After each seam a sewing machine cuts its nylon threads under the needle plate. A moving blade draws them back beneath a still one; this is the still one.

Datum is the needle's axis and the plate's underside.
- The plate is a steel disc, 76 mm across and 5 mm thick. The blade is fixed to its underside and must stay within its rim.
- The moving blade's flat top passes 1.1 mm below the plate.
- The cut takes place 11 mm to one side of the needle, along a line from 3 mm before to 5 mm behind it.
- The edge must press on the moving blade with about 6 N, without anyone setting it, and keep doing so as it wears.
- Free height below the plate: 3 mm.
- It must be replaceable.
- 150 a year.

Rather than add a spring, I let the blade be one. It is a leaf of O1 tool steel, 0.5 mm thick, 8 mm wide and free over 12 mm. Its stiffness is 3EI/L³ = 30 N/mm. With its root held rigid, a free edge 1.3 mm below the plate would do: the moving blade would lift it 0.2 mm, for 6 N. But the screws sit beside the root, so some force is lost in twist. The 3.15 mm of foot between leaf and screw head resists with about 7100 N mm/rad; over the 12 mm lever this brings the 30 N/mm down to about 19 N/mm, and the 6 N to some 3.7 N, about 2.3 N too little. The leaf is therefore bent so that the free edge would sit 1.4 mm below the plate. The moving blade lifts it 0.3 mm, which gives about 5.6 N; what remains is to be tested. The root then sees about 200 N/mm², which hardened tool steel takes for good.

The edge is ground at 30° to the plate, which makes a wedge of 26° on the sloping leaf, with its sharp corner on the underside where the blades meet.

Beside the leaf, a 7 mm wide foot runs back along the plate and takes two M3 screws, away from the threads. Its rounded outer corner reaches 36.7 mm from the needle, just inside the rim.

The blank is laser-cut and bent while soft, then hardened, and the edge is ground last.

CAD program (build123d, mm):

```python
"""Fixed knife."""

import math
from functools import cache
from build123d import *

HATCH_T = 5
KNIFE_Z = -7.3
KNIFE_T = 1.2
CLEAR = {3: 3.4, 4: 4.5, 5: 5.5, 6: 6.6, 8: 9, 10: 11, 16: 17.5}       # clearance holes
CUT = Mode.SUBTRACT
AXES = {"X": Vector(1, 0, 0), "Y": Vector(0, 1, 0), "Z": Vector(0, 0, 1)}


def across(axis, level):
    return {"X": Plane.YZ.offset(level), "Y": Plane.XZ.offset(-level), "Z": Plane.XY.offset(level)}[axis]


def polar(radius, angle, centre=(0, 0)):
    return centre[0] + radius * math.cos(math.radians(angle)), centre[1] + radius * math.sin(math.radians(angle))


def grid(us, vs):
    return [(u, v) for u in us for v in vs]


def slope(a, b):
    return math.degrees(math.atan2(b[1] - a[1], b[0] - a[0]))


def outline(points):
    """A sketch through the points, with their corners rounded."""
    corners = []
    for i, point in enumerate(points):
        here, r = Vector(point[:2]), point[2] if len(point) > 2 else 0
        back, on = ((Vector(p[:2]) - here).normalized() for p in (points[i - 1], points[(i + 1) % len(points)]))
        half = math.acos(max(-1, min(1, back.dot(on)))) / 2
        reach = r / math.tan(half)
        corners.append((here + back * reach, r and here + (back + on).normalized() * (r / math.sin(half) - r), here + on * reach))
    with BuildSketch() as sketch:
        with BuildLine():
            for (start, middle, end), following in zip(corners, corners[1:] + corners[:1]):
                if (end - start).length > 1e-6:
                    ThreePointArc(start, middle, end)
                if (following[0] - end).length > 1e-6:
                    Line(end, following[0])
        make_face()
    return sketch.sketch


def prism(axis, points, start, end, mode=Mode.ADD):
    extrude(across(axis, start) * outline(points), amount=end - start, dir=AXES[axis], mode=mode)


def rounds(axis, points, diameter, start, end, mode=Mode.ADD):
    with BuildSketch() as sketch:
        with Locations(*points):
            Circle(diameter / 2)
    extrude(across(axis, start) * sketch.sketch, amount=end - start, dir=AXES[axis], mode=mode)


def holes(axis, points, diameter, start, end):
    rounds(axis, points, diameter, start, end, CUT)


def strip(path, thickness, radius):
    """The outline of a bent strip that lies to the left of path; radius is the inner one."""
    near, far = [], []
    for i, point in enumerate(path):
        before, after = slope(path[max(i - 1, 0)], path[max(i, 1)]), slope(path[min(i, len(path) - 2)], path[min(i + 1, len(path) - 1)])
        turn = (after - before + 180) % 360 - 180
        near.append((*point, turn and radius + thickness * (turn > 0)))
        far.append((*polar(thickness / math.cos(math.radians(turn / 2)), before + turn / 2 + 90, point), turn and radius + thickness * (turn < 0)))
    return near + far[::-1]


FIXED_KNIFE_HOLES = grid([-27.5], (11, 17.5))
KNIFE_EDGE = -11
KNIFE_BEVEL = 30
LEAF_T, LEAF_L, LEAF_Y, LEAF_SET = 0.5, 12, (-3, 5), 0.3       # the fixed knife is bent 0.3 further than it sits: about 5.6 N on the moving one, with the foot's twist
LEAF_TIP = KNIFE_Z + KNIFE_T + HATCH_T - LEAF_SET


@cache
def make_fixed_knife():
    edge, root = (KNIFE_EDGE, LEAF_TIP), KNIFE_EDGE - LEAF_L
    ramp = polar(2, 180 - KNIFE_BEVEL, edge)
    with BuildPart() as p:
        prism("Y", strip([(root - 8, -LEAF_T), (root, -LEAF_T), edge], LEAF_T, 3), *LEAF_Y)
        prism("Z", [(root - 8, 0), (root - 1, 0), (root - 1, 21, 2), (root - 8, 21, 2)], -LEAF_T, 0)
        prism("Y", [edge, ramp, (KNIFE_EDGE + 1, ramp[1])], *LEAF_Y, CUT)
        holes("Z", FIXED_KNIFE_HOLES, CLEAR[3], -LEAF_T, 0)
    return p.part


result = make_fixed_knife()
```
